A torch cleaner leans at 26° on top of a steel post beside a welding robot. Please design the seat between them, 400 a year.

Take the middle of the seat as datum, x along the lean and y across it. The post below is 76.2 mm square S235 box section with a 4.76 mm wall. It is cut at the lean, so its rim measures 85 mm in x and 76 mm in y. The cleaner's case is 156 by 164 mm underneath, with M8 threads at x ±55, y ±66. It weighs 14 kg with its centre of mass about 150 mm up, and it must come off for repair while the post stays. The post belongs to a welded, painted frame that rides on a moving carriage, among spatter and dust.

The post's rim lies inside the four threads, so a flat plate can join the two: welded to the post, screwed to the cleaner. I cut it by laser from 9.53 mm S235, which welds to the post and is painted with the frame.

It is 150 × 164 mm with 10 mm corners, so it stays under the case. The four 9 mm holes at ±55 and ±66 take M8 screws from below. In y they lie 28 mm outside the rim, which leaves room for the weld, the heads and a key.

The lean gives 14 × 9.81 × 0.15 × sin 26° = 9 N m, or about 80 N shared by two screws 110 mm away from the other pair. That is little for this plate. The thickness helps it stay flat when it is welded on one side.

The part in build123d (millimetres):

```python
"""Cleaner plate."""

import math
from typing import NamedTuple
from build123d import *

UP = Plane.XY
CUT = Mode.SUBTRACT
PITCH = {3: 0.5, 4: 0.7, 5: 0.8, 6: 1, 8: 1.25, 10: 1.5, 12: 1.75, 16: 2}
CLEARANCE = {3: 3.4, 4: 4.5, 5: 5.5, 6: 6.6, 8: 9, 10: 11, 12: 13.5, 16: 18}
CAP_HEAD = {3: 5.5, 4: 7, 5: 8.5, 6: 10, 8: 13, 10: 16, 12: 18, 16: 24}


def polar(r, angle, u=0, v=0):
    return u + r * math.cos(math.radians(angle)), v + r * math.sin(math.radians(angle))


def grid(us, vs):
    return [(u, v) for u in us for v in vs]


def pair(half, middle=0):
    return middle - half, middle + half


def oblong(u0, u1, v0, v1, r):
    """The four corner circles of a rounded rectangle."""
    return [(u0 + r, v0 + r, r), (u1 - r, v0 + r, r), (u1 - r, v1 - r, r), (u0 + r, v1 - r, r)]


class Screws(NamedTuple):
    """Screws across the joint at h = face. Their heads bear at face + grip."""
    plane: Plane
    points: list
    size: int
    length: int
    face: float
    grip: float
    kind: str = "ISO4762"

    def on(self, plane):
        return self._replace(plane=plane)

    @property
    def way(self):
        return math.copysign(1, self.grip)

    @property
    def depth(self):
        return math.ceil(self.length - abs(self.grip) + 1.6 * PITCH[self.size])


CLEANER_PLATE, CLEANER_PLATE_THICK = oblong(-75, 75, -82, 82, 10), 9.53
CLEANER_SCREWS = Screws(UP, grid(pair(55), pair(66)), 8, 20, 0, -CLEANER_PLATE_THICK)


def outline(circles, inset=0):
    """The face inside a band drawn anticlockwise round circles (u, v, r); a negative r is a hollow corner."""
    circles = [(Vector(u, v), r - inset) for u, v, r in circles]
    normals = []
    for (a, ra), (b, rb) in zip(circles, circles[1:] + circles[:1]):
        normals.append(math.degrees(math.atan2(b.Y - a.Y, b.X - a.X) - math.acos((ra - rb) / (b - a).length)))
    arcs = []
    for (c, r), before, after in zip(circles, normals[-1:] + normals, normals):
        sweep = (after - before) % 360 if r > 0 else -((before - after) % 360)
        arcs.append([polar(r, before + sweep * k / 2, c.X, c.Y) for k in range(3)])
    with BuildSketch() as sketch:
        with BuildLine():
            for arc, following in zip(arcs, arcs[1:] + arcs[:1]):
                ThreePointArc(*arc)
                Line(arc[2], following[0])
        make_face()
    return sketch.sketch.face()


def prism(face, plane, h0, h1, mode=Mode.ADD):
    return extrude(plane.offset(h0) * face, abs(h1 - h0), dir=plane.z_dir * math.copysign(1, h1 - h0), mode=mode)


def pins(plane, points, d, h0, h1, mode=Mode.ADD):
    with BuildSketch() as sketch:
        with Locations(*points):
            Circle(d / 2)
    return prism(sketch.sketch, plane, h0, h1, mode)


def holes(plane, points, d, h0, h1):
    pins(plane, points, d, h0, h1, CUT)


def clear(screws, sink=0):
    """Clearance holes, with a counterbore of that depth over the head's seat."""
    head = screws.face + screws.grip
    holes(screws.plane, screws.points, CLEARANCE[screws.size], screws.face - screws.way * 0.1, head)
    if sink:
        holes(screws.plane, screws.points, counterbore(screws), head, head + screws.way * sink)


def counterbore(screws):
    return CAP_HEAD[screws.size] + (1 if screws.size < 8 else 2)


with BuildPart() as plate:
    prism(outline(CLEANER_PLATE), UP, -CLEANER_PLATE_THICK, 0)
    clear(CLEANER_SCREWS)

result = plate.part
```
